The lowest piece of a six-axis picking arm joins the pedestal to the first joint. The pedestal's top is a Ø140 plate at z 0, with a Ø60 cable opening, four M8 threads on a 126 mm circle at 45° to the axes, and two Ø6 dowels that stand 6 mm high on the same circle, at 22.5° and 202.5°. From above comes the joint's hub, Ø99.92, which fills z 51 to 63 and has six M4 radial threads at z 57, 60° apart, the first on the x axis; the joint's barrel above it is Ø112. Expect a tilting moment of 230 N m and a twist of 157 N m, in damp air. Yearly need: 100.

Everything here is round about one axis, so I turn the piece from 6061 and mill only what the screws and dowels need. It is polished.

The socket is Ø100 and 12 deep, with a 6 mm wall that sinks the heads of six M4 screws. The tilting moment puts at most 230 / (3 × 0.05) = 1.5 kN on one of them, and the twist 0.5 kN.

Below, the Ø112 barrel flares to a flange of Ø140, 14 thick. The M8 circle lies so close to the barrel that the heads would foul the flare, so four scallops, 14 wide, are milled into it. They stop 0.2 mm outside the barrel.

One dowel enters a reamed hole and places the base. The other enters a slot 8 long, which points at the first and only fixes the angle, so a small error in spacing can't jam it. The floor keeps the Ø60 way for cables.

The model, in OpenSCAD:

```openscad
// Arm base.

$fn = 96;
eps = 0.01;

DOWEL_D = 6;
DOWEL_L = 16;
PEDESTAL_HEAD_T = 10;
BASE_Z = 906;
BASE_D = 140;
BASE_T = 14;
BASE_PCD = 126;
SHOULDER_Z = 1035;
BASE_DOWEL_TURN = 22.5;
LARGE_D = 112;
LARGE_OUT = 66;
LARGE_SOCKET = 100;
LARGE_DEEP = 12 - 2 * 1;
LARGE_SOCKET_DEEP = 12;
LARGE_SCREW = 4;
RADIAL_SCREWS = 6;
SINK = 0.3;
CLEAR = [[4, 4.5], [8, 9]];  // thread, clearance hole

BASE_H = SHOULDER_Z - LARGE_OUT - BASE_Z;
BASE = [
    [60, 0, 0.5], [BASE_D, 0, 0.5], [BASE_D, BASE_T, 1], [BASE_D - 6, BASE_T], [LARGE_D, BASE_T + 16],
    [LARGE_D, BASE_H, 0.3], [LARGE_SOCKET, BASE_H, 0.5], [LARGE_SOCKET, BASE_H - LARGE_SOCKET_DEEP],
    [92, BASE_H - LARGE_SOCKET_DEEP], [92, 8, 3], [60, 8]
];
BASE_PIN_DEEP = DOWEL_L - PEDESTAL_HEAD_T + 2;
// one dowel places the base; the other only clocks it, in a slot that points at the first
BASE_SLOT_L = DOWEL_D + 2;
BASE_SLOT_W = DOWEL_D + 0.03;
// room in the flare for each screw's head
SCALLOP_W = 14;
SCALLOP_R = BASE_PCD / 2 + 0.2;

function corner(row) = [row[0] / 2, row[1]];
function toward(p, q, c) = p + c * (q - p) / norm(q - p);

// Corners [radius, z] of a turned section given as [diameter, z] or [diameter, z, chamfer].
function chamfered(rows) = let (n = len(rows)) [
    for (k = [0 : n - 1])
        let (
            p = corner(rows[k]),
            sides = [corner(rows[(k + n - 1) % n]), corner(rows[(k + 1) % n])]
        )
        for (q = len(rows[k]) > 2 ? sides : [p])
            len(rows[k]) > 2 ? toward(p, q, rows[k][2]) : p
];

// A clearance hole with a countersink for an ISO 10642 head, from z = 0 down.
module sunk_hole(m, depth, sink = SINK) {
    top = 2.24 * m + 2 * sink;
    d = lookup(m, CLEAR);
    rotate_extrude()
        polygon([[0, 1], [top / 2 + 1, 1], [d / 2, (d - top) / 2], [d / 2, -depth], [0, -depth]]);
}

// A slot along x, centred on the origin.
module slot(length, width) {
    hull()
        for (side = [-1, 1])
            translate([side * (length - width) / 2, 0])
                circle(d = width);
}

// Radial screws of the socket.
module socket_screws() {
    for (k = [0 : RADIAL_SCREWS - 1])
        rotate([0, 0, k * 360 / RADIAL_SCREWS])
            translate([LARGE_D / 2, 0, BASE_H - LARGE_SOCKET_DEEP / 2])
                rotate([0, 90, 0])
                    sunk_hole(LARGE_SCREW, (LARGE_D - LARGE_SOCKET) / 2 + 1);
}

module base_holes() {
    for (k = [0 : 3])
        rotate([0, 0, 45 + 90 * k]) {
            translate([BASE_PCD / 2, 0, -eps])
                cylinder(d = lookup(8, CLEAR), h = BASE_T + 1 + eps);
            translate([SCALLOP_R + SCALLOP_W / 2, 0, BASE_T])
                linear_extrude(BASE_H)
                    slot(2 * SCALLOP_W, SCALLOP_W);
        }
}

module base_pins() {
    rotate([0, 0, BASE_DOWEL_TURN]) {
        translate([BASE_PCD / 2, 0, -eps])
            cylinder(d = DOWEL_D, h = BASE_PIN_DEEP + eps);
        translate([-BASE_PCD / 2, 0, -eps])
            linear_extrude(BASE_PIN_DEEP + eps)
                slot(BASE_SLOT_L, BASE_SLOT_W);
    }
}

difference() {
    rotate_extrude($fn = 192)
        polygon(chamfered(BASE));
    socket_screws();
    base_holes();
    base_pins();
}
```
